- Carries a watch's minute hand and drives its motion work. It turns with the centre arbor, but must slip on it when the hands are set.
- Datum: the arbor's shoulder, heights upward.
- Arbor: 0.77 mm, with a 0.81 mm band from 2.25 to 2.65 mm, where it ends.
- Minute wheel: 24 teeth, module 0.4, profile shift −0.3, axis 6.6 mm away, height 0 to 0.8 mm. The pinion turns 8/3 times as fast.
- Hour wheel: a pipe of 2.0 mm bore that turns on this part from 0.9 to 3.2 mm.
- Minute hand: 0.3 mm thick, 1.5 mm hole, underside at 3.5 mm, pressed on.
- Glass above: underside at 6.3 mm.
- The slip must be adjustable at assembly and last for years of daily setting.
- 10,000 a year.

Eight-thirds of 24 teeth's speed means 9 leaves. With so few, I shift the profile by +0.3, which keeps the roots thick and matches the wheel's −0.3 at 6.6 mm. The leaves are 0.85 mm long, so they cover the wheel's full thickness.

Above them a 1.97 mm pipe carries the hour wheel with 0.03 mm of play. The friction comes from a waist: from 1.8 to 2.8 mm the pipe is turned down to 1.2 mm, which leaves a 0.19 mm wall over the 0.82 mm bore. The assembler pinches it lightly onto the arbor's 0.81 mm band until the slip is right. The thin wall gives, while the thick pipe on both sides stays round for the hour wheel. The bore must first pass over the band. At 0.80 mm it would be 0.01 mm too small: the thick lower end would have to be forced over the band, and the waist would grip before any pinch. At 0.82 mm the pinion slides on with 0.01 mm of play, and the pinch alone sets the slip.

The top is a 1.52 mm seat, 0.38 mm high, for the hand. Brass C360 turns and hobs cleanly and runs well on the steel arbor.

CAD program (OpenSCAD, mm):

```openscad
// Cannon pinion. Heights here count from 2.6 mm below the arbor's shoulder, which lies at LOW_Z.

$fn = 96;

TIGHT = 0.02;
GAP = 0.05;
SHAKE = 0.03;
LEAD = 0.08;
SHALLOW_Z = 3.4;
DEEP_Z = 2.55;
PRESSURE = 25;
BACKLASH = 0.04;
STRONG = 0.4;  // module of this pinion and the minute wheel
CANNON = [9, 0.3, STRONG];
THIN = 0.3;
CANNON_BORE = 0.82;  // slides over the arbor's 0.81 band, onto which the waist is then pinched
LOW_Z = DEEP_Z + GAP;
HIGH_Z = SHALLOW_Z + GAP;
MINUTE_Z = 6.1;
MINUTE_SEAT = 1.5;
PIPE_BORE = 2;
CANNON_LEAVES = [LOW_Z, HIGH_Z];
CANNON_PIPE = [
    [0, LOW_Z],
    [PIPE_BORE - SHAKE, 4.4],
    [1.2, 5.4],
    [PIPE_BORE - SHAKE, MINUTE_Z],
    [MINUTE_SEAT + TIGHT, MINUTE_Z + THIN + LEAD]
];
ARC_STEPS = 8;
eps = 0.01;

function polar(radius, angle) = radius * [cos(angle), sin(angle)];

// Points on the arc from a through b to c, shorter than a half turn.
function arc(a, b, c) =
    let (
        u = b - a,
        v = c - a,
        centre = a + [v.y * (u * u) - u.y * (v * v), u.x * (v * v) - v.x * (u * u)] / (2 * cross(u, v)),
        from = a - centre,
        to = c - centre,
        start = atan2(from.y, from.x),
        sweep = atan2(cross(from, to), from * to)
    )
    [for (i = [0:ARC_STEPS]) centre + polar(norm(from), start + sweep * i / ARC_STEPS)];

// A stepped shaft with both ends chamfered.
module shaft(steps, lead = LEAD) {
    last = len(steps) - 1;
    bottom = steps[0][1];
    top = steps[last][1];
    rotate_extrude()
        polygon([
            [0, bottom],
            [steps[1][0] / 2 - lead, bottom],
            for (i = [1:last]) each [
                [steps[i][0] / 2, steps[i - 1][1] + (i == 1 ? lead : 0)],
                [steps[i][0] / 2, steps[i][1] - (i == last ? lead : 0)]
            ],
            [steps[last][0] / 2 - lead, top],
            [0, top]
        ]);
}

function tip_radius(teeth) = teeth[2] * (teeth[0] / 2 + min(1 + teeth[1], 1.1));

// An involute gear between two heights, with a tooth on +x.
module gear(teeth, low, high) {
    count = teeth[0];
    shift = teeth[1];
    size = teeth[2];
    pitch = size * count / 2;
    tip = tip_radius(teeth);
    base = pitch * cos(PRESSURE);
    root = pitch - size * (1.25 - shift);
    foot = ((size * (PI / 2 + 2 * shift * tan(PRESSURE)) - BACKLASH) / (2 * pitch) + tan(PRESSURE)) * 180 / PI
        - PRESSURE;
    flank = [
        for (radius = [base, (base + tip) / 2, tip])
            let (roll = acos(base / radius))
            [radius, foot - tan(roll) * 180 / PI + roll]
    ];
    step = 360 / count;

    translate([0, 0, low])
        linear_extrude(high - low)
            polygon([
                for (tooth = [0:count - 1])
                    let (
                        turn = tooth * step,
                        rising = [for (p = flank) polar(p[0], turn - p[1])],
                        falling = [for (i = [2:-1:0]) polar(flank[i][0], turn + flank[i][1])]
                    )
                    each concat(
                        arc(rising[0], rising[1], rising[2]),
                        arc(falling[0], falling[1], falling[2]),
                        [for (i = [0:ARC_STEPS]) polar(root, turn + foot + (step - 2 * foot) * i / ARC_STEPS)]
                    )
            ]);
}

difference() {
    union() {
        shaft(CANNON_PIPE);
        gear(CANNON, CANNON_LEAVES[0], CANNON_LEAVES[1]);
    }
    translate([0, 0, LOW_Z - eps])
        cylinder(d = CANNON_BORE, h = MINUTE_Z + THIN + LEAD - LOW_Z + 2 * eps);
}
```
